Oil that returns to a hydraulic tank carries air and heat. This part has to keep it from running straight to the pump's suction port.

Datum: middle of the tank's floor, on its inner face; x forward, y to the left, z up.

- Inside of the tank: x = -331 to 331, y = -161 to 161 mm, with 6 mm radii where the floor meets the end walls. Oil stands about 400 mm deep.
- Suction port: in the wall at y = -161, at x = -295, z = 66 mm, 32 mm bore.
- Leak oil returns through the same wall, by two 26 mm holes: the pump's at x = -305, z = 281 mm, the hydraulic motors' at x = -245, z = 326 mm.
- Return filter: 88 mm diameter, centred at x = -190, y = -30, ending at z = 176 mm.
- Cleaning opening in the lid: 200 mm diameter, centred at x = 50, y = -25. A hand must get to both sides of this part.
- Flow up to 90 L/min; weldable steel floor; constant vibration.
- Quantity: 100 a year.

Filter and suction port both sit at the rear, so a lengthwise wall between them makes the oil travel forward and back again. I stand a flat plate at y = -90 mm, 14 mm clear of the filter. It is 430 mm long and ends at x = 109 mm, where a 222 mm gap lets the oil round. The cleaning opening lies over that end, so a hand can pass it.

At 300 mm high it stands well above the filter's outlet. Some oil still flows over the top, which I accept. The rear end stops 10 mm short of the tank wall and so clears the bend. A little oil slips through there too.

The plate alone cannot keep the leak oil away: both its ports open behind the plate, the pump's only 215 mm above the suction port. Without pipes, this hot oil would bypass the plate. I ask the designer of the tank's wall for a 25 x 2 mm steel pipe from each port, straight across and then bent down on the filter's side, at a radius of 50 mm. Both end at z = 150 mm, half the plate's height, so that the oil does not run straight back over the top. They are lowered in and welded into the wall's holes before the lid goes on.

The pump's pipe turns down at y = -30 mm. It would run into a full rectangle, so I cut away the plate's rear top corner, 34 mm long and 37 mm high, which leaves 5 mm beside the pipe and under it. A little oil slips through this corner as well. The motors' pipe turns down at y = -60 mm; it passes 6 mm above the plate and 6 mm from the filter, and needs no cut.

It is laser-cut from 4 mm S235 and welded along the floor. A plain rectangle is enough for the push of sloshing oil, but not for the vibration. Held at the floor alone, the plate would have a natural frequency of 0.162 x 0.004 / 0.3² x 5120 = 37 Hz when dry. The oil that moves with it would bring that down to some 10 to 20 Hz, and the machine's breaker strikes 15 times a second, so the weld could crack. Two 30 x 4 mm flats, 69 mm long and cut from the same sheet, therefore tie the top edge to the wall at y = -161 mm, at x = -200 and x = 20 mm; a hand still passes in front of them. They are welded to the plate first, and to the wall from above before the lid goes on.

If the whole top edge were held, the factor 0.162 would become 0.71, or 4.4 times as much. Two flats hold it a little less well, but even three times as much makes 30 to 60 Hz in oil, at least double the breaker's rate.

CAD program (build123d, mm):

```python
"""Tank baffle. Stands lengthwise, so that the returning oil goes round it to the suction spigot.

Drawn from the middle of its foot, which stands at x = -106, y = -90 mm from the tank's datum.
"""

import math
from collections import namedtuple
from build123d import *

TANK_T = 4
STAY_XS, STAY_WIDTH, STAY_LENGTH = (-94, 126), 30, 69  # flats that tie the top edge to the tank's wall, against vibration
CORNER = (34, 37)  # length and height cut away at the rear top, for the pump's leak-oil pipe
SIDE = Plane.XZ
PLAN = Plane.XY
Eye = namedtuple("Eye", "x y r")  # an outline wraps round this circle; a negative radius is a hollow


def polar(r, degrees, about=(0, 0)):
    return about[0] + r * math.cos(math.radians(degrees)), about[1] + r * math.sin(math.radians(degrees))


def heading(a, b):
    return math.degrees(math.atan2(b[1] - a[1], b[0] - a[0]))


def trace(nodes, closed=True):
    """Lines and arcs through corners (x, y), rounded corners (x, y, radius) and eyes, anticlockwise."""
    reach = [n.r if isinstance(n, Eye) else 0 for n in nodes]
    ways = []
    for k, a in enumerate(nodes):
        j = (k + 1) % len(nodes)
        ways.append(heading(a, nodes[j]) - math.degrees(math.asin((reach[j] - reach[k]) / math.dist(a[:2], nodes[j][:2]))))
    turns = []
    for k, node in enumerate(nodes):
        enter, leave = ways[k - 1], ways[k]
        if isinstance(node, Eye):
            sweep = (leave - enter) % 360 if node.r > 0 else -((enter - leave) % 360)
            turns.append([polar(node.r, enter - 90 + sweep * f, node) for f in (0, 0.5, 1)])
        elif len(node) == 3:
            sweep = (leave - enter + 180) % 360 - 180
            r = math.copysign(node[2], sweep)
            centre = polar(r, enter + 90, polar(-r * math.tan(math.radians(sweep / 2)), enter, node))
            turns.append([polar(r, enter - 90 + sweep * f, centre) for f in (0, 0.5, 1)])
        else:
            turns.append([tuple(node)])
    edges = []
    for k, turn in enumerate(turns):
        if len(turn) == 3:
            edges.append(Edge.make_three_point_arc(*turn))
        onward = turns[(k + 1) % len(turns)][0]
        if (closed or k < len(turns) - 1) and math.dist(turn[-1], onward) > 1e-4:
            edges.append(Edge.make_line(turn[-1], onward))
    return edges


def contour(*nodes):
    return Face(Wire(trace(nodes)))


def oblong(x, y, length, height, r=0):
    corners = [(x + sx * length / 2, y + sy * height / 2) for sx, sy in ((-1, -1), (1, -1), (1, 1), (-1, 1))]
    return contour(*[(*c, r) if r else c for c in corners])


def pad(face, start, end, plane=PLAN, mode=Mode.ADD):
    extrude(plane.offset(start).from_local_coords(face), amount=end - start, dir=plane.z_dir, mode=mode)


def plate(face, t, plane=PLAN):
    pad(face, -t / 2, t / 2, plane)


with BuildPart() as part:
    plate(contour((-215, 0), (215, 0), (215, 300), (CORNER[0] - 215, 300), (CORNER[0] - 215, 300 - CORNER[1], 5), (-215, 300 - CORNER[1])), TANK_T, SIDE)
    for x in STAY_XS:
        pad(oblong(x, -(TANK_T + STAY_LENGTH) / 2, STAY_WIDTH, STAY_LENGTH), 300 - TANK_T, 300)

result = part.part
```
